In a floor robot's dust bin, air leaves through a pleated filter and then a round hole of 38 mm in the bin's wall. Dust must not slip past the filter's edge. From the hole's centre, the filter's face reaches 22.5 mm to one side, 22 mm to the other, 25.7 mm down and 33.6 mm up. It stands parallel to the wall, 2.8 mm from it, and ribs hold it there. The filter stands on the bin's floor, which meets the wall in a 0.9 mm radius. The fan draws up to 16.6 kPa, which pulls the filter toward the wall. The filter is washed now and then. 300,000 are needed each year.

The gap is uneven by a few tenths, because bin and filter are both thin mouldings, so the seal must be soft and well squeezed. I take 4 mm foam sheet; pressed into 2.8 mm it is squeezed by 30%. The fan's pull squeezes it further, never less.

It is a flat frame, 44.5 x 58.4 mm outside and 4 mm wide, cut in one stroke and bonded to the filter so that it comes out with it. It follows the filter's edge on three sides. At the bottom it starts 0.9 mm higher, or it would ride on the rounded corner of the bin.

The hole is almost as wide as the filter. The frame therefore covers its edge by up to 1 mm at the sides, and at least 3 mm of foam still bears on the wall. A narrower frame would free the hole entirely, but would be limp to handle.

The model, in FreeCAD:

```python
"""Filter gasket, drawn flat: x runs along the bin's wall, y up, and z from the filter to the wall. The hole's centre is at FAN."""

import FreeCAD as App
import Part
from FreeCAD import Vector

THIN_COVE = 0.9
BIN = (-46, 50, -33, 33)
BIN_FLOORS = (29.5, 52.5)
BIN_TOP = 93.6
FAN = (-20, 57)


def pad(x0, x1, y0, y1, height, r, grow=0):
    """A rectangular block on z = 0, grown by so much, with its upright edges rounded."""
    box = Part.makeBox(x1 - x0 + 2 * grow, y1 - y0 + 2 * grow, height, Vector(x0 - grow, y0 - grow, 0))
    return box.makeFillet(r, [e for e in box.Edges if e.BoundBox.ZLength > height / 2])


FILTER = (FAN[0] - 22.5, FAN[0] + 22.5, BIN[2] + 5.25, BIN[2] + 16.25)
FILTER_Z = (BIN_FLOORS[0] + 1.8, BIN_TOP - 3)
FILTER_FOAM = 4


def make_filter_gasket():
    """Between the filter's rim and the bin's wall, squeezed by 30%."""
    rim = (FILTER[0], FILTER[1] - 0.5, FILTER_Z[0] + THIN_COVE, FILTER_Z[1])
    return pad(*rim, FILTER_FOAM, 1).cut(pad(*rim, FILTER_FOAM, 1, -4))


result = make_filter_gasket()
Part.show(result)
```
